We need something to keep a rod-end bearing in the middle of its fork.

The fork's two milled faces are 44 mm apart, each 50 mm across, with a fixed shaft of 34.98 mm through them. The bearing on the shaft is a sealed spherical roller bearing, 35 x 72 x 28 mm. Its inner ring is about 48 mm across at the ends and stands still with the shaft. The outer ring sits in an eye that swings with the arm and may tilt slightly; beside the bearing the eye's opening is 64 mm at its narrowest. Side forces are small, but the joint works all day under a 39 kN pull across the shaft. The fitter must be able to slip everything between the faces by hand before the shaft goes in. Each robot has one such joint, and we make 1,000 robots a year.

The free width is 44 - 28 = 16 mm, or 8 mm on each side. Two equal rings fill it and leave only one part to stock.

Each is 7.8 mm long. The 0.4 mm left over lets the eye, with both rings, slip in by hand and lets the bearing float by no more than 0.2 mm either way. The bore is 35.2 mm, loose on the shaft, since the ring only spaces and carries none of the 39 kN.

The outside diameter is the real choice. At 44 mm the ring bears on the inner ring alone and stays off the seal. It also leaves 10 mm all round to the eye's opening, so a tilting eye can't touch it. Small chamfers break the outer edges.

I turn and part it from 42CrMo4 tube, which leaves little to bore out, and blacken it.

The part in FreeCAD (millimetres):

```python
"""Eye spacer."""

import FreeCAD as App
import Part
from FreeCAD import Vector

EYE_BEARING = (35, 72, 28)
CRANK_GAP = 44
BORE = 35.2
OUTSIDE = 44
CHAMFER = 0.5
LENGTH = (CRANK_GAP - EYE_BEARING[2]) / 2 - 0.2


def make_eye_spacer():
    body = Part.makeCylinder(OUTSIDE / 2, LENGTH)
    rims = [e for e in body.Edges if isinstance(e.Curve, Part.Circle)]
    body = body.makeChamfer(CHAMFER, rims)
    bore = Part.makeCylinder(BORE / 2, LENGTH + 2, Vector(0, 0, -1))
    return body.cut(bore)


result = make_eye_spacer()
Part.show(result)
```
